A rudder servo lies inside an aircraft's fin, and only its arm sticks out through the flat cover that carries it. The arm and its pushrod need a streamlined cover of their own.

Measured from the servo's shaft, aft positive, and outward from the cover's face:
- arm and clevis reach 10.2 mm out, and up to 5.5 mm to each side with the clevis pin's head;
- the arm swings 25° both ways, and the pushrod runs aft to a horn 70 mm behind;
- two bosses for 2.2 × 6.5 mm tapping screws stand at −27.5 and −20.5 mm on the cover's inner side; the face is flat there, and their holes run 4.55 mm deep from it;
- two ribs on the face, 1.5 mm high, from 4 to 15 mm aft, have their outer sides 21.2 mm apart and are there to centre this part.

Base staff must reach the clevis pin without taking the servo out. It sits in the airstream at 100 km/h. The service needs 60 a year.

The pin must stay within reach, so this is a separate blister held by two screws, not part of the servo's cover. Air loads are slight. PA12 from the powder printer, with a 1 mm wall and a coat of paint, is enough.

The blister is 24 mm wide and stands 13 mm out, which leaves about 1 mm over the arm and clevis. It starts as a narrow nose 36 mm ahead of the shaft, swells to full width near it and ends 45 mm behind. The rear is open, so the pushrod can move freely on its way to the horn.

Ahead of the arm the nose is solid, and both screws go there. Their heads are sunk in deep counterbores with 2 mm of material under them, so the short screws still reach well into the bosses. The two screws stand in line and hold the front. Behind them the side walls fit over the ribs with 0.2 to 0.4 mm to spare each side, which keeps the tail from swinging.

The model, in CadQuery:

```python
"""Fin fairing. The servo's shaft lies at y = 0, with y aft; outward is -z, and the cover's outer face lies at z = -0.65."""

import cadquery as cq

GAP = 0.15  # bond line
SKIN = 0.8
COVER_Z = SKIN + GAP  # the face that a servo cover is screwed to
FAIRING_R, FAIRING_ROWS = 12, ((-36, 0.1), (-32, 0.45), (-24, 0.77), (-12, 0.96), (4, 1), (24, 1), (45, 0.98))  # half width; y and fullness
FAIRING_SCREW_YS, FAIRING_NOSE_Y, FAIRING_GRIP = (-27.5, -20.5), -16.5, 2  # two screws in the fairing's solid nose
FAR = 1000


depth = 13
cover_t = 1.6

top = COVER_Z - cover_t


def section(y, fullness, wall):
    half, deep = FAIRING_R * fullness - wall, depth * fullness - wall
    points = [(-half, y, top + wall), (-half, y, top - deep * 4 / 3), (half, y, top - deep * 4 / 3), (half, y, top + wall)]
    arch = cq.Edge.makeBezier([cq.Vector(*p) for p in points])
    return cq.Wire.assembleEdges([arch, cq.Edge.makeLine(arch.endPoint(), arch.startPoint())])


room = cq.Workplane(
    obj=cq.Solid.makeLoft([section(y + 0.5, fullness, 1) for y, fullness in FAIRING_ROWS[1:]])
).cut(cq.Workplane("XY").box(FAR, FAR, FAR).translate((0, FAIRING_NOSE_Y - FAR / 2, 0)))

blister = cq.Workplane(
    obj=cq.Solid.makeLoft([section(y, fullness, 0) for y, fullness in FAIRING_ROWS])
).cut(room)

# the screws go in from outside, so the workplane faces -z and its y runs forward
outside = cq.Plane(origin=(0, 0, top - depth), xDir=(1, 0, 0), normal=(0, 0, -1))
result = (
    blister.copyWorkplane(cq.Workplane(outside))
    .pushPoints([(0, -y) for y in FAIRING_SCREW_YS])
    .cboreHole(2 * 1.2, 2 * 2.4, depth - FAIRING_GRIP)
)
```
